Each end of a greased rail carriage has a lubrication port that stays shut between services. This piece closes it and also helps to clamp the end seal. The datum is the outer face of the seal's steel plate.

- The plate is 0.6 mm thick with a 4.5 mm hole. Behind it is a plastic cap, tapped M4 × 0.7 through its 8 mm depth.
- The block's steel face lies 8.6 mm behind the datum and must not be touched.
- Rubber surrounds the head, leaving an opening 6.2 mm across. The seal's lip ends 2.4 mm in front of the datum; the head must not stand beyond it.
- Grease pressure of about 5 bar when the other end is filled.
- A fitter removes and refits it with a hand key.
- Workshop air, dust, grease.
- 100,000 a year.

Pressure hardly loads this plug: 0.5 MPa on a 4 mm bore is about 6 N. Low-carbon C10C is strong enough and heads easily. Two blows form head and socket, the M4 thread is rolled, and blackening finishes it.

The head is 6 mm across, which fits the rubber's opening and overlaps the 4.5 mm plate hole by 0.75 mm all round. It is 2 mm high and so stays 0.4 mm behind the seal's lip. Its domed top runs down to a 0.8 mm rim.

A 2.5 mm hexagon socket goes 1.5 mm deep and stops 0.5 mm above the head's underside, so the shank stays solid. The shank is 8 mm long: 7.4 mm lies in the cap, nearly 7 mm of it in the plastic thread, spreading the tightening force, and 0.6 mm remains free before the block.

CAD program (build123d, mm):

```python
"""Port plug. A low button head on an M4 thread; a grease nipple on a spacer ring, or the host's oil line, can take its place."""

from build123d import *

PORT_D = 4
PLUG_HEAD_D, PLUG_HEAD_H, PLUG_RIM, PLUG_FLAT_D, PLUG_KEY = 6, 2, 0.8, 3.6, 2.5
PLUG_L = 8
PLUG_SOCKET_DEEP = 1.5


def plug_section():
    with BuildSketch() as section:
        with BuildLine():
            Polyline((PLUG_FLAT_D / 2, PLUG_HEAD_H), (0, PLUG_HEAD_H), (0, -PLUG_L), (PORT_D / 2, -PLUG_L), (PORT_D / 2, 0),
                     (PLUG_HEAD_D / 2, 0), (PLUG_HEAD_D / 2, PLUG_RIM))
            RadiusArc((PLUG_HEAD_D / 2, PLUG_RIM), (PLUG_FLAT_D / 2, PLUG_HEAD_H), -PLUG_HEAD_H)
        make_face()
    return section.sketch


with BuildPart() as plug:
    with BuildSketch(Plane.XZ):
        add(plug_section())
    revolve(axis=Axis.Z)
    with BuildSketch(Plane.XY.offset(PLUG_HEAD_H)):
        RegularPolygon(PLUG_KEY / 2, 6, major_radius=False)
    extrude(amount=-PLUG_SOCKET_DEEP, mode=Mode.SUBTRACT)

result = plug.part
```
